Cover the electronics of a 75 g quadcopter with a very light shell that shows the pilot nose from tail and comes off by hand. With heights from the floor, it is carried by four 3 mm square arms that cross at the aircraft's centre at 29 mm, and it must fit two ways: with its nose over one arm, or midway between two. Under it lies a 39 mm square board with leads rising to 45 mm, about 18 mm from the centre; an 18 mm wide cell with its top at 26.2 mm slides out under one arm, at the tail in the first layout and 45 degrees to one side of it in the second, with the shell in place. Propellers of 136 mm turn 107.5 mm out on each arm, their tips about 53 mm up, and 60,000 shells are needed a year.

Polycarbonate film, vacuum formed to 0.27 mm, is light and bends over the arms without cracking. The walls have 6° of draft to leave the tool. A raised cockpit, a low, tapered nose and a tail fin show the heading.

Eight 4.6 mm holes serve the two layouts, four each. A knife slit from the rim lets an arm snap into six of them. The other two open into gates 21 mm wide that pass the cell. Their necks are narrower than the arm, so they still snap.

The side holes are centred 0.33 mm below the arm's axis, so the shell hangs on the arm's upper corners. The nose is too low for a hole at that height. Its hole is at 26 mm and the tail's at 31.3 mm, in line with the middle pair. With an arm ahead, the shell therefore tilts tail down, which also lowers the fin under the rear propeller.

The model, in build123d:

```python
"""Canopy."""

import math
from functools import cache
from build123d import *

BOOM_Z = 29
DRAFT = 1
FILM = 0.27  # as formed
RIM_Z = 22.3
CANOPY_DRAFT = 6
CANOPY_EDGE, CANOPY_TOP = 0.8, 56
CANOPY_PLAN = [(-65, 6.5, 1.5, 3.5), (-57.5, 14.4, 22, 3), (-42.5, 18.4, 3, 2), (-33.5, 23.2, 2.5, 2.5), (-29.5, 28.6, 3, 2), (31.5, 31.6, 5, 0), (50, 28, 2.5, 1.2),
               (63.5, 8, 3, 0)]  # x, half width at the rim, corner radius, lean toward the tail
ROOF = [(-68, 26.8, 16.5), (-57, 36.2, 16.5), (-46, 42.6, 16.5), (-35, 47.6, 16.5), (-24, 50.8, 16.5), (-13, 52.2, 15), (-2, 52.4, 11), (9, 52.1, 6.5), (20, 51.3, 3.5),
        (31, 49.9, 3), (42, 47.9, 3), (53, 44.8, 3), (64, 40.3, 3)]  # x, height, half width of the flat crown
ROOF_W, ROOF_FALL, ROOF_BLEND = 34, 0.26, 2  # half width, slope beside the crown, blend between them
DECK_Z, DECK_TILT, DECK_DRAFT, DECK_EDGE = 42, 5.5, 14, 1.2  # the sunken decks, at x = 0
DECK_PLAN = [(-34, 38, 2), (-19.2, 20, 12), (-13, 9.4, 10), (30, 8.6, 2), (30, 38, 2)]
LEDGE_PLAN, LEDGE_DEPTH = [(9.5, 3, 1.5), (36, 3, 1.5), (36, 27, 1.5), (27.3, 27, 1.5), (27.3, 9.6, 1.5), (9.5, 9.6, 1.5)], 1.7
PANEL_X, PANEL_TOP, PANEL_FOOT = (10.5, 23), (8.5, 47.6), (20.5, 39.2)  # y, z of its upper and lower edge
SPUR, SPUR_D, SPUR_Z = (9.5, 6.4), 17, 50.2
COLLAR, COLLAR_R, COLLAR_Z = (-4.5, 14.5), 10.5, 45.4  # the step between intake and wall
PLINTH, PLINTH_R, PLINTH_Z = (-1, 17), 9.6, 43.2  # the step round the intake's foot
LUG, LUG_D, LUG_Z = (29.2, 26), 5.6, 42.6
PILLAR, PILLAR_D, PILLAR_Z = (27.2, 9.7), 2.8, 48  # in the corner of the ledge
INTAKE, INTAKE_Z = (-2.4, 18.8), 48.7
INTAKE_FOOT_R, INTAKE_TOP_R, INTAKE_MOUTH_R, INTAKE_FLOOR_R, INTAKE_DEPTH = 9.1, 8.2, 6.9, 5.2, 1.6
COCKPIT_R = 6
COCKPIT = [(-45.5, 40.4), (-35, 45.4), (-24, 48.5), (-13, 49.5), (-2, 49.2), (7, 48.7), (13, 48.3)]  # its centre line
HOOPS, HOOP_R, HOOP_PITCH = (-25, -2.5), 0.8, 1.3
FAIRING = [(9.5, 5.6, 53), (13.5, 6.6, 55.2), (17, 4.8, 56.2), (19.5, 3.4, 55)]  # x, half width, height
FIN = [(16, 2.4, 55.8), (30, 2.4, 53.9), (44, 2.4, 52), (55, 2.4, 48), (58.5, 2.4, 41.3)]
FIN_BLEND, SILL = 1.2, 0.5  # where fin and cockpit meet the roof
CANOPY_HOLE, SLIT = 4.6, 0.1  # a knife cut from the rim to each hole lets the boom in
HOLE_Z = BOOM_Z - 0.33  # the holes hang on the booms' upper corners
SIDE_HOLES = [(-27.8, 225), (0, 270), (30.8, 315)]  # x, direction of the boom that it takes
NOSE_HOLE_Z = 26
TAIL_HOLE_Z = 2 * HOLE_Z - NOSE_HOLE_Z  # in line with nose and middle holes
GATE_W, GATE_R, GATE_UNDER = 21, 1.5, 2  # the cell slides out under the rear right hole, or the tail hole in plus; height: to this far under the hole's centre


def rounded(corners, inset=0.0, plane=Plane.XY):
    """A face through corners (u, v) or (u, v, radius), its sides moved in by inset."""
    points = [Vector(c[0], c[1]) for c in corners]
    sense = math.copysign(1, sum(a.cross(b).Z for a, b in zip(points, points[1:] + points[:1])))
    bends = []
    for k, (point, corner) in enumerate(zip(points, corners)):
        come, go = (point - points[k - 1]).normalized(), (points[(k + 1) % len(points)] - point).normalized()
        point += Vector(0, 0, sense).cross(come + go) * (inset / (1 + come.dot(go)))
        radius, half = corner[2] if len(corner) > 2 else 0, math.radians(come.get_angle(go)) / 2
        leg = radius * math.tan(half)
        bends.append((point - come * leg, point + (go - come).normalized() * radius * (1 / math.cos(half) - 1), point + go * leg, radius))
    edges = []
    for (start, crown, end, radius), following in zip(bends, bends[1:] + bends[:1]):
        if radius:
            edges.append(Edge.make_three_point_arc(start, crown, end))
        edges.append(Edge.make_line(end, following[0]))
    return plane * Face(Wire(edges))


def drafted(corners, start, end, draft=DRAFT, inset=0.0, plane=Plane.XY):
    """A prism on corners, from start to end along the plane's normal, that narrows toward its end."""
    narrower = inset + abs(end - start) * math.tan(math.radians(draft))
    return Solid.make_loft([rounded(corners, i, plane.offset(at)).outer_wire() for at, i in ((start, inset), (end, narrower))], ruled=True)


def box_corners(u0, u1, v0, v1, radius=0):
    return [(u0, v0, radius), (u1, v0, radius), (u1, v1, radius), (u0, v1, radius)]


def both_sides(half):
    return half + [(c[0], -c[1], *c[2:]) for c in reversed(half)]


@cache
def roof(drop):
    """All that lies under the canopy's roof, lowered by drop."""
    sections = []
    for k, (x, z, crown) in enumerate(ROOF):
        before, after = ROOF[max(k - 1, 0)], ROOF[min(k + 1, len(ROOF) - 1)]
        z -= drop * math.hypot(1, (after[1] - before[1]) / (after[0] - before[0]))
        fall = lambda y: ROOF_FALL * ((math.hypot(y - crown, ROOF_BLEND) + math.hypot(y + crown, ROOF_BLEND)) / 2 - math.hypot(crown, ROOF_BLEND))
        spans = [ROOF_W * (i / 8 - 1) for i in range(17)]
        top = Edge.make_spline([Vector(x, y, z - fall(y)) for y in spans], parameters=spans)
        sections.append(Wire([top, *Wire.make_polygon([top @ 1, (x, ROOF_W, 10), (x, -ROOF_W, 10), top @ 0], close=False).edges()]))
    return Solid.make_loft(sections)


def ridge(rows, skin, ruled=False):
    """A round-shouldered ridge along x through rows (x, half width, height)."""
    sections = []
    for k, (x, half, z) in enumerate(rows):
        x += skin * ((k == 0) - (k == len(rows) - 1))
        shoulder = 0.5 * half - skin
        corners = [(-half - 1, z - 9), (half + 1, z - 9), (0.75 * half, z, shoulder), (-0.75 * half, z, shoulder)]
        sections.append(rounded(corners, skin, Plane.YZ.offset(x)).outer_wire())
    return Solid.make_loft(sections, ruled)


def cockpit(skin):
    """The half-round cockpit with its domed front and two double hoops."""
    line, radius = Edge.make_spline([Vector(x, 0, z) for x, z in COCKPIT]), COCKPIT_R - skin
    across = lambda t, ahead=0.0: Plane(line @ t, x_dir=(0, -1, 0), z_dir=line % t).offset(ahead)
    dome = [Wire.make_circle(radius * math.cos(a), across(0, -radius * math.sin(a))) for a in map(math.radians, (75, 60, 45, 30, 15))]
    tube = [Wire.make_circle(radius, across(t)) for t in (0, 0.03, 0.07, 0.14, 0.25, 0.4, 0.55, 0.7, 0.85, 1)]
    places = [min((k / 200 for k in range(201)), key=lambda t: abs((line @ t).X - x)) for x in HOOPS]
    hoops = [Solid.make_torus(COCKPIT_R - 0.3, HOOP_R - skin, across(t, side * HOOP_PITCH / 2)) for t in places for side in (-1, 1)]
    return [Solid.make_loft(dome + tube), *hoops]


def knob(at, foot, top, edge, skin):
    """A drafted round boss from foot to top, each (radius, height), with a rounded edge."""
    section = rounded([(-1, foot[1]), foot, (*top, edge - skin), (-1, top[1])], skin, Plane.XZ)
    return Solid.revolve(section.split(Plane.YZ), 360, Axis.Z).translate(at)


def deck_fittings(skin):
    """What stands on one sunken deck: intake with its collar and plinth, sloped panel, spur, and the wing's ledge with its lug and pillar."""
    low, sunk = DECK_Z - 5, DECK_Z - 1.5
    section = rounded([(-INTAKE_FLOOR_R, sunk - 1), (INTAKE_FLOOR_R, sunk - 1), (INTAKE_FOOT_R, sunk), (INTAKE_TOP_R, INTAKE_Z, 0.7 - skin), (INTAKE_MOUTH_R, INTAKE_Z, 0.7 - skin),
                       (INTAKE_FLOOR_R, INTAKE_Z - INTAKE_DEPTH, 0.5 + skin), (-INTAKE_FLOOR_R, INTAKE_Z - INTAKE_DEPTH)], skin, Plane.XZ)
    intake = Solid.revolve(section.split(Plane.YZ), 360, Axis.Z).translate(INTAKE)
    panel = Solid.extrude(rounded([(4, low), (PANEL_FOOT[0], low), PANEL_FOOT, PANEL_TOP, (4, PANEL_TOP[1])], skin, Plane.YZ), (2 * PANEL_X[1], 0, 0))
    panel &= drafted(box_corners(PANEL_X[0] - 1, PANEL_X[1] + 1, 0, PANEL_FOOT[0] + 3), low - 1, CANOPY_TOP, CANOPY_DRAFT, skin)
    spur = Solid.make_cone(SPUR_D / 2 - skin, 0.6 - skin, SPUR_Z - DECK_Z + 2 - skin, Plane((*SPUR, DECK_Z - 2)))
    ledge = drafted(LEDGE_PLAN, low, CANOPY_TOP, CANOPY_DRAFT / 2, skin - 0.3) & roof(LEDGE_DEPTH + skin)
    ledge = ledge.fillet(0.55 - skin, [e for e in ledge.edges() if e.bounding_box().min.Z > low + 1])
    lug = knob(LUG, (LUG_D / 2 + 0.2, low), (LUG_D / 2 - 0.5, LUG_Z), 1.2, skin)
    collar = knob(COLLAR, (COLLAR_R + 0.8, sunk), (COLLAR_R - 0.4, COLLAR_Z), 1, skin)
    plinth = knob(PLINTH, (PLINTH_R + 0.6, sunk - 0.2), (PLINTH_R - 0.2, PLINTH_Z), 0.8, skin)
    pillar = knob(PILLAR, (PILLAR_D / 2 + 0.3, low + 0.5), (PILLAR_D / 2 - 0.3, PILLAR_Z), 0.8, skin)
    return [intake, collar, plinth, panel, spur, ledge, lug, pillar]


def on_eaves(solid, edge):
    """True for an edge between a wall and what covers it."""
    ups = [face.normal_at(edge @ 0.5).Z for face in solid.faces() if any(edge.is_same(e) for e in face.edges())]
    return -0.5 < min(ups) < 0.4 < max(ups)


def hull(skin):
    """The walls: the rim's outline, drawn in by the draft and leaning toward the tail."""
    outlines = []
    for z in (RIM_Z - 4, CANOPY_TOP):
        share = (z - RIM_Z) / (CANOPY_TOP - RIM_Z)
        plan = both_sides([(x + share * lean, y, r - skin * (r < 2)) for x, y, r, lean in CANOPY_PLAN])
        outlines.append(rounded(plan, skin + (z - RIM_Z) * math.tan(math.radians(CANOPY_DRAFT)), Plane.XY.offset(z)).outer_wire())
    return Solid.make_loft(outlines, ruled=True)


@cache
def canopy_form(skin):
    """The canopy as a solid, skin under its outside. One film thickness under it is the forming tool."""
    well = drafted(DECK_PLAN, -skin, 16, -DECK_DRAFT, -skin, Plane.XY.offset(DECK_Z).rotated((0, DECK_TILT, 0)))
    well = well.fillet(DECK_EDGE / 2 + skin, well.faces().sort_by(Axis.Z)[0].edges())
    hood, *hoops = cockpit(skin)
    with BuildPart() as form:
        add(roof(skin))
        add(ridge(FIN, skin, True))
        fillet(form.edges(Select.NEW), FIN_BLEND + skin)
        add([well, well.mirror(Plane.XZ)], mode=Mode.SUBTRACT)
        fillet([e for e in form.edges(Select.NEW) if e.center().Z > DECK_Z - 3 and abs(e.center().Y) < ROOF_W - 1 and on_eaves(form.part, e)], DECK_EDGE - skin)
        add(hull(skin), mode=Mode.INTERSECT)
        fillet([e for e in form.edges(Select.NEW) if e.bounding_box().min.Z > RIM_Z], CANOPY_EDGE - skin)
        add(hood)
        fillet(form.edges(Select.NEW), SILL + skin)
        for fitting in deck_fittings(skin):
            add([fitting, fitting.mirror(Plane.XZ)])
        for part in (*hoops, ridge(FAIRING, skin, True)):
            add(part)
    return form.part


def canopy_holes():
    """Centre and outward direction of the eight holes: three along each side, nose and tail."""
    holes = [(Vector(CANOPY_PLAN[0][0] + 1, 0, NOSE_HOLE_Z), Vector(-1, 0, 0)), (Vector(CANOPY_PLAN[-1][0] - 1, 0, TAIL_HOLE_Z), Vector(1, 0, 0))]
    for x, angle in SIDE_HOLES:
        y, way = abs(x) or (SIDE_HOLES[2][0] - SIDE_HOLES[0][0]) / 2, Vector(1, 0, 0).rotate(Axis.Z, angle)
        holes += [(Vector(x, -side * y, HOLE_Z), Vector(way.X, side * way.Y, 0)) for side in (1, -1)]
    return holes


def cell_gates():
    """The holes that take the boom behind the battery holder: the tail's in plus, the rear right one in X."""
    return [canopy_holes()[1], canopy_holes()[-1]]


@cache
def make_canopy():
    with BuildPart() as canopy:
        add(canopy_form(0))
        split(bisect_by=Plane.XY.offset(RIM_Z))
        add(canopy_form(FILM), mode=Mode.SUBTRACT)
        for centre, way in canopy_holes():
            with BuildSketch(Plane(centre, x_dir=(0, 0, -1), z_dir=way)):
                Circle(CANOPY_HOLE / 2)
                Rectangle(12, SLIT, align=(Align.MIN, Align.CENTER))
            extrude(amount=5, both=True, mode=Mode.SUBTRACT)
        for centre, way in cell_gates():
            with BuildSketch(Plane(centre, x_dir=(0, 0, -1), z_dir=way)):
                with Locations((GATE_UNDER, 0)):
                    RectangleRounded(12, GATE_W, GATE_R, align=(Align.MIN, Align.CENTER))
            extrude(amount=GATE_W * 0.7, both=True, mode=Mode.SUBTRACT)
    return canopy.part


result = make_canopy()
```
